For fillet welds, a tilted welding head needs a long spout to carry flux to the corner. The upper leg of that spout exists; this is the lower leg.

- The upper leg is round steel tube, 34 outside and 2 thick, cut at 10 degrees to meet this one.
- The two axes meet at a knee and differ by 20 degrees.
- In use the knee is 96 above the plate, and this leg falls at about 31 degrees below level.
- The middle of its mouth should be about 36 above the plate.
- Dry, abrasive flux runs through it by gravity, close to the arc.
- 200 a year.

The flux must pass the knee without a ledge, so this leg is the same 34 x 2 steel tube as the one above. Steel also stands the heat near the arc, and it can be welded to its neighbour.

The length follows from the heights. The mouth lies 60 below the knee, and at 31 degrees that takes 60 / 0.51 = 118 along the axis.

A knee of 20 degrees is shared equally, so the upper end is sawn at 10 degrees and both cut faces are the same ellipse. The mouth is sawn square, which is the simplest cut. Tumbling removes the saw burrs, which would hold flux back. The slope is close to the angle at which flux comes to rest, so the flow has to be tested with the grades in use.

The model, in FreeCAD:

```python
"""Fillet chute. The origin is the middle of the mouth, and z runs up the axis to the knee."""

import FreeCAD as App
import Part
from FreeCAD import Vector


def make_ring(bore, outside, width):
    """A plain round tube from z = 0 up; width is its length."""
    return Part.makeCylinder(outside / 2, width).cut(Part.makeCylinder(bore / 2, width))


SPOUT_D = 34
SPOUT_WALL = 2
FILLET_LEAN = 20
FILLET_OUT = 118
length = FILLET_OUT
lean = FILLET_LEAN

tube = make_ring(SPOUT_D - 2 * SPOUT_WALL, SPOUT_D, length + SPOUT_D)
mitre = Part.makeBox(2 * SPOUT_D, 2 * SPOUT_D, 2 * SPOUT_D, Vector(-SPOUT_D, -SPOUT_D, 0))
mitre.rotate(Vector(0, 0, 0), Vector(0, 1, 0), lean / 2)
mitre.translate(Vector(0, 0, length))
tube = tube.cut(mitre)

result = tube
Part.show(result)
```
